Behind the clear visor of a toy astronaut kitten sits its face, which is printed before assembly and must stay upright and free of rattle. Measure from the centre of the visor's sphere, with z along the visor's axis, outward.

- Visor: inner radius 44.35 mm. Its rim ends at z = 6 and is 43.9 to 45.05 mm from the axis.
- Helmet: inside radius 45.6 mm, with a ledge behind the rim at about z = 4.6.
- A key on the helmet, 2.8 mm wide, reaches in to 43.9 mm from the axis, on the x side.
- The visor and the ledge are all that can hold the part.
- The printed surface must be smooth, with no marks or sinks.
- Loads: its own weight in drops from 850 mm.
- Quantity: 100,000 a year.

The print needs a plain surface, so the face is a dome of 42.7 mm radius with a 1 mm wall and nothing behind it that could sink. It stays 1.65 mm clear of the visor. ABS takes print well, and the part is injection moulded.

The dome stops 4.7 mm short of a full hemisphere. Its wall leans about 6° at the edge and leaves the mould without added draft.

A flange from z = 4.7 to 5.95 lies between the helmet's ledge and the visor's rim. That leaves 0.05 mm under the rim, so the face is held without a screw. With a plain flange it could still rattle: nothing would press on it, it has up to 0.1 mm to the ledge, and the visor, which has 0.15 mm to the helmet's wall, can move outward by about 0.25 mm more. So the flange's front has three pointed pips, 0.6 mm high and 44.5 mm from the axis, clear of the notch and the flat, which the visor's rim crushes as the helmet is screwed shut. The play adds up to about 0.4 mm, which leaves 0.2 mm of each pip to be crushed. They press the face on the ledge and the visor outward on the helmet. The flange is 45.15 mm in radius at its back, which clears the helmet's wall by 0.2 mm. A 3 mm notch takes the helmet's key and sets the face upright. A flat on the rim, 43.6 mm from the axis, carries the gate, so its stub stays clear of the helmet and off the printed side. A 0.5 mm fillet joins dome and flange.

The model, in CadQuery:

```python
"""Face. The plain dome behind the visor, which takes the printed face."""

import math
import cadquery as cq

HELMET_R = 47
VISOR_R = 45.45
VISOR_BASE = 6
FACE_R, FACE_WALL, FACE_FLANGE = 42.7, 1, 1.3
FACE_KEY, FACE_FLAT = (1.5, FACE_R + 1), FACE_R + 0.9  # the flange's notch, by half width and floor, and its flat for the gates
PIP_R, PIP_D, PIP_H = 44.5, 1, 0.6  # the flange's pips: distance from the axis, width at the foot, and height


def spun(*steps):
    """A round shape about the Z axis, through steps (height, diameter)."""
    points = [(0, steps[0][0]), *((d / 2, h) for h, d in steps), (0, steps[-1][0])]
    return cq.Workplane("XZ").polyline(points).close().revolve(360, (0, 0), (0, 1))


def dome(radius, base):
    """A ball's cap, from a base plane above its centre."""
    rim = (math.sqrt(radius ** 2 - base ** 2), base)
    half = math.acos(base / radius) / 2
    return (
        cq.Workplane("XZ")
        .moveTo(0, radius)
        .threePointArc((radius * math.sin(half), radius * math.cos(half)), rim)
        .lineTo(0, base)
        .close()
        .revolve(360, (0, 0), (0, 1))
    )


base = VISOR_BASE - FACE_FLANGE
front = VISOR_BASE - 0.05

notch = (
    cq.Workplane("XY")
    .box(HELMET_R - FACE_KEY[1], 2 * FACE_KEY[0], 10, centered=(False, True, False))
    .translate((FACE_KEY[1], 0, 0))
)
flat = (
    cq.Workplane("XY")
    .box(2 * HELMET_R, HELMET_R - FACE_FLAT, 10, centered=(True, False, False))
    .translate((0, -HELMET_R, 0))
)

result = (
    dome(FACE_R, base)
    .union(spun((base, 2 * VISOR_R - 0.6), (front, 2 * VISOR_R - 0.8)))
    # the corner between the dome and the flange
    .edges("%CIRCLE")
    .edges(cq.selectors.RadiusNthSelector(0))
    .fillet(FACE_WALL / 2)
    .cut(dome(FACE_R - FACE_WALL, base - 1))
    .cut(notch)
    .cut(flat)
)

# The visor's rim crushes these pips, so that the face can't rattle.
pip = spun((front - 0.05, PIP_D), (front + PIP_H, 0.1)).translate((PIP_R, 0, 0))
for turn in (90, 210, 330):
    result = result.union(pip.rotate((0, 0, 0), (0, 0, 1), turn))
```
